Upper half of a robot controller's case. Datum: the case's middle, at its underside; the front is −y.

The base is 86 × 96 mm and ends at z 8.5, with a 1.5 mm lip. The circuit board's top is at z 8.6. Four 2.9 mm tapping screws come up through it at x ±36, y ±41.

Port blocks reach z 17:
- 16 × 53 mm at (−28, 9.5);
- 16 × 27.6 mm at (28, −3.2);
- three of 12.7 × 5.2 mm at x 28, y 16, 24.5 and 33.

At the front edge are a battery socket (x 18, 13.6 wide, top z 22.8), a switch knob (x −18, 8 mm including travel, top under z 23) and a small socket (x 0, 6 wide, top z 13.4). A USB socket, 13.4 wide with its top at z 22.8, faces the rear at y −10.3. Its radio key lies from z 17.5 up. Three 3 mm light pipes stand at x −34, y −25, −30 and −35.

1,000 a year; students handle it.

The parts below have two heights, and so does the cover. Over the ports a deck at z 17 lies flush with the blocks, so plugs go fully home and the radio key passes 0.5 mm above. The front rises to z 25 over the tall sockets, with a 30 mm wide hood running back over the USB socket.

It is moulded in ABS with 2 mm walls, which is tough and takes tapping screws. Four bosses with 2.35 mm pilots come down to the board and clamp it against the base.

The front openings are notches that start at the seam. The mould's two halves shut off against each other there and in the USB window, so no slides are needed. Port openings have 0.3 mm of room on each side, and the light pipes 0.1 mm.

Inside the rim, half the wall is cut back to take the base's lip. Walls have 1 degree of draft, and the raised part's top edges are rounded by 1 mm for the hand.

CAD program (CadQuery, mm):

```python
"""Controller cover."""

import math
import cadquery as cq

DRAFT, BORE_DRAFT = 1, 0.5
PLAY = 0.1  # room round the light pipes and above the base's lip
CORTEX_W, CORTEX_L, CORTEX_CORNER, CORTEX_WALL = 86, 96, 5, 2
CORTEX_SEAM, CORTEX_DECK, CORTEX_TOP = 8.5, 17, 25
BROW_Y, HOOD_Y, HOOD_W = -20, -10, 30  # where the raised front and its middle tongue end
CORTEX_SCREWS = (72, 82)
CORTEX_PILOT = 2.35
BOARD_T = 1.6
BOARD_Z = 7
BOARD_TOP = BOARD_Z + BOARD_T
PIN_PITCH, PORT_ROWS, PORT_X, PORT_Y, PORT_BLOCK = 2.54, 20, 28, 9.5, (16, 53, 8.4)
MOTOR_PORTS = 10
MOTOR_BLOCK, MOTOR_PORT_Y = (16, 27.6, 8.4), PORT_Y - (PORT_ROWS - MOTOR_PORTS) * PIN_PITCH / 2
SERIAL_BLOCK, SERIAL_YS = (12.7, 5.2, 8.4), (16, 24.5, 33)  # I2C, UART 1 and UART 2, four contacts each
BACKUP_SOCKET = (6, 7.6, 4.8)
LAMPS = ((-34, -25), (-34, -30), (-34, -35))
PIPE_D = 3
POWER_X = 18
POWER_SOCKET = (13.6, 17, 14.2)
USB_SOCKET = (13.4, 14, 14.2)
SLIDE_SWITCH_TRAVEL = 2  # travel from one position to the next
SWITCH_X = -18
SLIDER_KNOB = (6, 6.6)
SWITCH_SLOT = SLIDER_KNOB[0] + SLIDE_SWITCH_TRAVEL + 0.6


def lean(height, degrees=DRAFT):
    """What a drafted wall moves in over that height."""
    return abs(height) * math.tan(math.radians(degrees))


def rounded_block(size, corner, middle, z0, z1, draft, inset=0):
    """A rounded rectangle, drawn in by inset, that narrows from z0 to z1."""
    outline = (
        cq.Sketch()
        .rect(size[0] - 2 * inset, size[1] - 2 * inset)
        .vertices()
        .fillet(max(corner - inset, 0.5))
    )
    return cq.Workplane(origin=(*middle, z0)).placeSketch(outline).extrude(z1 - z0, taper=draft)


def cortex_block(z0, z1, inset=0):
    return rounded_block((CORTEX_W, CORTEX_L), CORTEX_CORNER, (0, 0), z0, z1, DRAFT, inset)


def cortex_shape(inset):
    """The cover's outside, or the room in it: a deck, a raised front and a hood over the USB socket."""
    brow = rounded_block((2 * CORTEX_W, CORTEX_L), 2, (0, BROW_Y - CORTEX_L / 2), CORTEX_SEAM, CORTEX_TOP - inset, DRAFT, inset)
    hood = rounded_block((HOOD_W, CORTEX_L), 3, (0, HOOD_Y - CORTEX_L / 2), CORTEX_SEAM, CORTEX_TOP - inset, DRAFT, inset)
    deck = (
        cq.Workplane(origin=(0, 0, CORTEX_DECK - inset))
        .rect(2 * CORTEX_W, 2 * CORTEX_L)
        .extrude(-CORTEX_DECK)
    )
    return brow.union(hood).union(deck).intersect(cortex_block(CORTEX_SEAM, CORTEX_TOP, inset))


CORTEX_SCREW_PLACES = [(i * CORTEX_SCREWS[0] / 2, j * CORTEX_SCREWS[1] / 2) for i in (-1, 1) for j in (-1, 1)]
CORTEX_LIP = 1.5
FRONT_NOTCHES = (  # x, width and top
    (POWER_X, POWER_SOCKET[0] + 0.4, CORTEX_TOP - CORTEX_WALL), (SWITCH_X, SWITCH_SLOT, CORTEX_TOP - CORTEX_WALL),
    (0, BACKUP_SOCKET[0] + 0.4, BOARD_TOP + BACKUP_SOCKET[2] + 0.3))
PORT_BLOCKS = (  # piece, middle and size
    ("Sensor ports", (-PORT_X, PORT_Y), PORT_BLOCK), ("Motor ports", (PORT_X, MOTOR_PORT_Y), MOTOR_BLOCK),
    *(("Serial port", (PORT_X, y), SERIAL_BLOCK) for y in SERIAL_YS))


def usb_window():
    return (
        cq.Workplane(origin=(0, HOOD_Y - CORTEX_WALL, CORTEX_TOP - CORTEX_WALL))
        .rect(USB_SOCKET[0] + 0.6, 2 * CORTEX_WALL)
        .extrude(-(CORTEX_TOP - CORTEX_DECK))
    )


def front_notch(x, width, top):
    return (
        cq.Workplane(origin=(x, -CORTEX_L / 2, CORTEX_SEAM))
        .rect(width + 2 * lean(top - CORTEX_SEAM), 3 * CORTEX_WALL)
        .extrude(top - CORTEX_SEAM, taper=DRAFT)
    )


part = (
    cortex_shape(0)
    .faces(">Z").edges().fillet(1)
    .cut(cortex_shape(CORTEX_WALL))
    .cut(cortex_block(CORTEX_SEAM, CORTEX_SEAM + CORTEX_LIP + PLAY, CORTEX_WALL / 2 - 0.05))
)

for x, y in CORTEX_SCREW_PLACES:
    height = (CORTEX_TOP if y < BROW_Y else CORTEX_DECK) - CORTEX_WALL - BOARD_TOP
    foot = cq.Vector(x, y, BOARD_TOP)
    boss = cq.Solid.makeCone(2.95, 2.95 + lean(height), height, foot)
    pilot = cq.Solid.makeCone(CORTEX_PILOT / 2, CORTEX_PILOT / 2 - lean(height, BORE_DRAFT), height, foot)
    part = part.union(cq.Workplane(obj=boss)).cut(cq.Workplane(obj=pilot))

for _, middle, size in PORT_BLOCKS:
    part = part.cut(
        cq.Workplane(origin=(*middle, CORTEX_DECK))
        .rect(size[0] + 0.6, size[1] + 0.6)
        .extrude(-CORTEX_WALL)
    )

part = part.cut(
    cq.Workplane(origin=(0, 0, CORTEX_TOP))
    .pushPoints(LAMPS)
    .circle(PIPE_D / 2 + PLAY)
    .extrude(-CORTEX_WALL)
)
part = part.cut(usb_window())
for x, width, top in FRONT_NOTCHES:
    part = part.cut(front_notch(x, width, top))

result = part
```
